A carriage runs on a rail at one side and on a round tube at the other. This plate hangs the two tube rollers on the deck's outer edge.

Datum: the middle of that edge, half way up its 15 mm thickness. The edge is 376 mm long and has M6 threads at 50 and 150 mm to both sides. The rollers' axes lie 225 mm to either side and 10.5 mm below the datum, square to the plate. Each roller turns on a pin with a 12 mm spigot, 10 mm long, and a 24 mm shoulder; an M8 bolt with a 23 mm washer holds it from outside. The roller's middle is 30.5 mm inside the plate's inner face.

One roller may carry 300 N. If the two axes are out of line, the rollers scrub on the tube. Open field use, three pieces a year.

Alignment matters more than strength, so both pin holes are reamed in one flat piece: 6061-T6 tooling plate, milled to 500 × 64 mm with 8 mm corners. The length leaves 25 mm beyond each roller's axis, enough for the bolt's washer.

The 12 mm thickness takes the whole spigot and gives its shoulder a stiff seat. The roller hangs 75 mm beyond the last screw. There 300 N makes 22.5 N m, and with 64 mm of depth the stress is about 3 MPa. The roller's offset twists the plate as well, with 300 × 36.5 = 11 N m, which adds about 4 MPa of shear.

Four 6.6 mm holes meet the deck's threads. Their clearance lets the plate be set parallel to the tube before the screws are tightened.

CAD program (CadQuery, mm):

```python
"""Outrigger plate. The origin lies on its inner face, 40.5 mm below the brief's datum; x runs along the deck's edge, y up and z outward."""

import cadquery as cq

BOTH = (1, -1)
CLEAR = {3: 3.4, 4: 4.5, 5: 5.5, 6: 6.6, 8: 9, 10: 11, 12: 13.5}
LEAD_IN = 0.3

BEAM_Z = 645
RAIL_H = 90
RAIL_TOP = BEAM_Z + RAIL_H
GUIDE_D = 40
GUIDE_Z = 718
CHEEK = 12
ROLLER_D = 54
OUTRIGGER_ROLLERS = [(s * 225, GUIDE_Z + GUIDE_D / 2 - RAIL_TOP + ROLLER_D / 2) for s in BOTH]
TOP_W = 33
TOP_T = 15
OUTRIGGER_SCREWS = (-150, -50, 50, 150)

result = (
    cq.Workplane("XY", origin=(0, 24, 0))
    .box(500, 64, CHEEK, centered=(True, True, False))
    .edges("|Z")
    .fillet(8)
    .faces(">Z")
    .workplane(origin=(0, 0, 0))
    .pushPoints(OUTRIGGER_ROLLERS)
    .cskHole(12, 12 + 2 * LEAD_IN, 90)
    .pushPoints([(v, TOP_W + TOP_T / 2) for v in OUTRIGGER_SCREWS])
    .hole(CLEAR[6])
)
```
